The hollow steel pedestal that carries a drill rig's boom has a 20 mm front plate, with two 20 mm lugs for the boom's foot welded to its outside, 65 to 85 mm either side of the middle. This part backs the front plate from inside at the level of the lugs' lower ends, which push or pull there with 30 kN together; it runs between side plates 576 mm apart, has 440 mm of depth available, and also gives a footing to two upright webs that stand behind the lugs and cover the first 60 mm behind the front plate. The yearly need is 40.

Without a backing, the ends of the lugs would bend the front plate like a drum skin. A level plate behind them works as a beam on edge and takes the force to the side plates.

Each lug brings 15 kN at 75 mm from the middle, 213 mm from its side plate, so the bending moment is 3.2 kN m. A 12 mm plate 130 mm deep has a modulus of 12 × 130² / 6 = 33,800 mm³, which gives 95 MPa. In S355 that leaves room for shocks. More depth is available but would only add weight and make the inside harder to reach with a torch.

The depth also leaves 70 mm behind the webs' feet for their welds. The part is a plain rectangle of 576 × 130 mm, laser-cut, and welded along its front and both ends.

The part in CadQuery (millimetres):

```python
"""Tower rib. x = 0 is the pedestal's middle; the front plate's inside lies at y = 75, and y grows to the rear."""

import cadquery as cq

HEAVY = 20
PLATE = 12
TOWER_X = 300
TOWER_Y = 55

result = (
    cq.Workplane("XY", origin=(0, TOWER_Y + HEAVY, 0))
    .box(2 * (TOWER_X - PLATE), 150 - HEAVY, PLATE, centered=(True, False, False))
)
```
